This is the floor of a drone's hub. It ties tube clamps to legs and carries the power board. Datum: hub centre, x sideways, y aft, angles from x.

On top, six clamps stand 157 mm out at 30°, 90° and so on. Each has two M4 bolts 42 mm apart, lined up along 60° for the first two clamps, 180° for the next two, 300° for the last two. Underneath, 51 mm round leg blocks sit at (±136, ±78.5), each with two more M4 screws 42 mm apart, along 0° where x is positive and 60° where it is negative. Board posts: M3 at (±22, ±22). Battery sockets: bodies 15 x 30 mm, long in y, at (±16, -97), M3 screws 19.5 mm fore and aft. Cable grommet: 20 mm groove, at (66, -76). A splash wall stands on it, 123 mm out at its farthest flats; trapped water must escape. At full thrust each front leg pulls down with 130 N. 150 a year.

Everything here is a hole in a flat sheet, and live parts sit just above it. So I rout it from 3 mm phenolic laminate, which insulates and needs no mould. Even if two M4 screws took a front leg's 130 N alone, their 7.6 mm heads would press on the sheet with only 130 / (2 x 29) = 2.2 MPa.

The outline is a hexagon 124 mm from centre to flats, just enough to carry the splash wall's foot. At each corner a 58 mm square ear with 14 mm corners backs a whole 51 mm leg block. The two ears without legs are the same, so all six clamps stand alike.

M4 holes are 4.5 mm and M3 holes 3.4 mm. The socket openings are 16.5 x 31.5 mm, 0.75 mm clear all round, with 2 mm corners that a 4 mm cutter can reach. A 3.4 mm weep hole at (0, 100) drains the floor inside the wall.

The part in build123d (millimetres):

```python
"""Bottom plate."""

import math
from build123d import *

LOWER_Z = 525  # centre line of the lower tubes
PLATE_T = 3
CLAMP_H = 35
UPPER_Z = LOWER_Z + CLAMP_H + PLATE_T
BOTTOM_Z = LOWER_Z - CLAMP_H / 2 - PLATE_T  # underside of the bottom plate
SIDE_R = 136  # hub centre to each frame tube; the tubes form two crossed triangles, one above the other
CROSSING = SIDE_R * math.tan(math.radians(30))  # middle of a tube to where it crosses one of the other triangle
CLEAR = {3: 3.4, 4: 4.5, 5: 5.5, 8: 9}  # ISO 273 medium
CLAMP_BOLT = 21
BOTTOM_R, BOTTOM_EAR = 124, 58
WEEP_AT = (0, 100)
LEAD_HOLE, LEAD_HOLE_AT = 20, (66, -76)
BOARD_POSTS = [(x, y) for x in (-22, 22) for y in (-22, 22)]
INLET_AT = [(-16, -97), (16, -97)]
INLET_CUT = (16.5, 31.5)
INLET_SCREW = 19.5


def polar(radius, angle):
    return radius * math.cos(math.radians(angle)), radius * math.sin(math.radians(angle))


def level(k):
    return UPPER_Z if k % 2 else LOWER_Z


SIDE = [Rot(0, 0, 60 * k + 60) * Pos(SIDE_R, 0, level(k)) for k in range(6)]  # the middle of each frame tube, which runs along its y; even k lie in the lower triangle
LOWER_CLAMPS = [SIDE[k] * Pos(0, y, 0) for k in (0, 2, 4) for y in (-CROSSING, CROSSING)]
NODE = [Rot(0, 0, a) * Pos(SIDE_R, y, BOTTOM_Z) for a in (0, 180) for y in (-CROSSING, CROSSING)]


def flat(place):
    return place.position.X, place.position.Y


CLAMP_BOLTS = [flat(place * Pos(x, 0, 0)) for place in LOWER_CLAMPS for x in (-CLAMP_BOLT, CLAMP_BOLT)]
WEDGE_HOLES = [polar(CLAMP_BOLT, 60 * i) for i in range(6)]
WEDGE_SCREWS = [flat(node * Pos(*WEDGE_HOLES[i])) for node, first in zip(NODE, (0, 0, 1, 1)) for i in (first, first + 3)]
INLET_SCREWS = [(x, y + d) for x, y in INLET_AT for d in (-INLET_SCREW, INLET_SCREW)]

with BuildPart() as plate:
    with BuildSketch() as outline:
        RegularPolygon(BOTTOM_R, 6, major_radius=False, rotation=30)
        with Locations(*[flat(place) for place in LOWER_CLAMPS]):
            RectangleRounded(BOTTOM_EAR, BOTTOM_EAR, 14)
        corners = [v for v in outline.vertices() if any(abs(Vector(v).dot(Vector(*polar(1, 60 * i))) - BOTTOM_R) < 0.01 for i in range(6))]
        fillet(corners, 4)
        with Locations(*INLET_AT):
            RectangleRounded(*INLET_CUT, 2, mode=Mode.SUBTRACT)
    extrude(amount=PLATE_T)
    for points, diameter in ((CLAMP_BOLTS + WEDGE_SCREWS, CLEAR[4]), ([*BOARD_POSTS, *INLET_SCREWS, WEEP_AT], CLEAR[3]), ([LEAD_HOLE_AT], LEAD_HOLE)):
        with Locations(*points):
            Hole(diameter / 2)

result = plate.part
```
